Design the lower end of a camp-fire chain: the part that holds the kettle by its bail.

- Above: the chain's last link, already welded shut, of 5 mm wire with an opening 28 × 11 mm. The part must swing on it and never come off.
- Below: a bail of round rod, 5 to 10 mm thick, seated 75 to 100 mm below the link's inner crown.
- The bail goes in by hand and must be lifted at least 30 mm to come out.
- The whole part must thread through a ring of 40 mm clear bore.
- Load: 150 N downward. Factor of 1.5 against yield at 300 °C, taken as 65% of the cold yield.
- Overload must show before anything breaks.
- No point that catches a hand.
- It hangs in flame and rain.
- 3,000 a year, from a small forge, with no dies for this part.

With no dies, the hook is one round bar of mild steel S235, drawn out and bent hot on the anvil. The tail's taper needs the heat, and the eye, which stretches by 44% on its outside, would harden if bent cold. Soft steel also opens slowly when overloaded.

The bowl is 41 mm inside, which puts the load 24.5 mm from the bar's axis. In 8 mm bar that gives 86 MPa, a factor of 1.8 at 300 °C. A 7 mm bar would reach about 124 MPa and miss.

A half-round bowl would free the bail after about 8 mm of lift. The tail therefore runs on, tapering from 8 to 2 mm, and ends in an outward scroll about 48 mm above the seat. The scroll leaves no point, and the throat is 23 mm.

The eye curves away from the bowl, so it stays clear of the throat. It is 10 mm inside, closed hot through the link and not welded: its end stops under 1 mm from the shank, and it bears 44 MPa. The seat lies 87 mm below the link's crown.

The model, in CadQuery:

```python
"""Hook. One bar: the shank along X, the eye at its start, the bowl, taper and scroll at its end.

The origin is where the shank meets the eye, not the link's crown. In use, down is 36 degrees from +X towards -Y.
"""

import math

import cadquery as cq

BAR = 8
SHANK = 45
BOWL_R = 24.5
EYE = [(15, -50), (9, -205), (26, -20)]  # its square-cut end is closed to the shank; no weld underneath
TIP = [(BOWL_R, -45, 6), (160, -5, 4.2), (7, 60, 4), (3.6, 260, 2)]
FLATS = 8
TIP_ROOT = BAR + 0.5  # the flats start outside the bar, and so fade into it


def arc(start, ahead, radius, angle):
    """The arc that leaves start in the direction ahead; a positive angle turns left."""
    side = cq.Vector(-ahead.y, ahead.x, 0) * math.copysign(1, angle)

    def point(turn):
        return start + ahead * (radius * math.sin(turn)) + side * (radius * (1 - math.cos(turn)))

    turn = math.radians(abs(angle))
    return cq.Edge.makeThreePointArc(start, point(turn / 2), point(turn))


def across(run, end):
    """The plane of the bar's section at one end of a run."""
    return cq.Plane(origin=run.positionAt(end), xDir=(0, 0, 1), normal=run.tangentAt(end))


def flats(plane, size):
    """The section of the tip, size across its flats, with a flat square to the plane's x axis."""
    corner = size / 2 / math.cos(math.pi / FLATS)
    angles = [(2 * i + 1) * math.pi / FLATS for i in range(FLATS)]
    points = [plane.toWorldCoords((corner * math.cos(a), corner * math.sin(a), 0)) for a in angles]
    return cq.Wire.makePolygon(points, close=True)


bowl = arc(cq.Vector(SHANK, -2 * BOWL_R, 0), cq.Vector(1, 0, 0), BOWL_R, 180)

# Taper and scroll
hook = cq.Workplane()
thick = TIP_ROOT
start, ahead = bowl.startPoint(), bowl.tangentAt(0) * -1
for radius, angle, thin in TIP:
    run = arc(start, ahead, radius, angle)
    sections = [flats(across(run, end), size) for end, size in enumerate((thick, thin))]
    taper = cq.Workplane(obj=cq.Solid.sweep_multi(sections, cq.Wire.assembleEdges([run])))
    if thick > BAR:  # the bar stays round between the flats' ends
        ring = cq.Solid.makeTorus(BOWL_R, BAR / 2, cq.Vector(SHANK, -BOWL_R, 0), cq.Vector(0, 0, 1))
        taper = taper.intersect(cq.Workplane(obj=ring))
    hook = hook.union(taper)
    thick = thin
    start, ahead = run.endPoint(), run.tangentAt(1)

# Bowl, shank and eye
run = cq.Edge.makeLine(bowl.endPoint(), cq.Vector(0, 0, 0))
path = [bowl, run]
for radius, angle in EYE:
    run = arc(run.endPoint(), run.tangentAt(1), radius, angle)
    path.append(run)
bar = (
    cq.Workplane(across(bowl, 0))
    .circle(BAR / 2)
    .sweep(cq.Wire.assembleEdges(path), transition="transformed")
)

result = hook.union(bar)
```
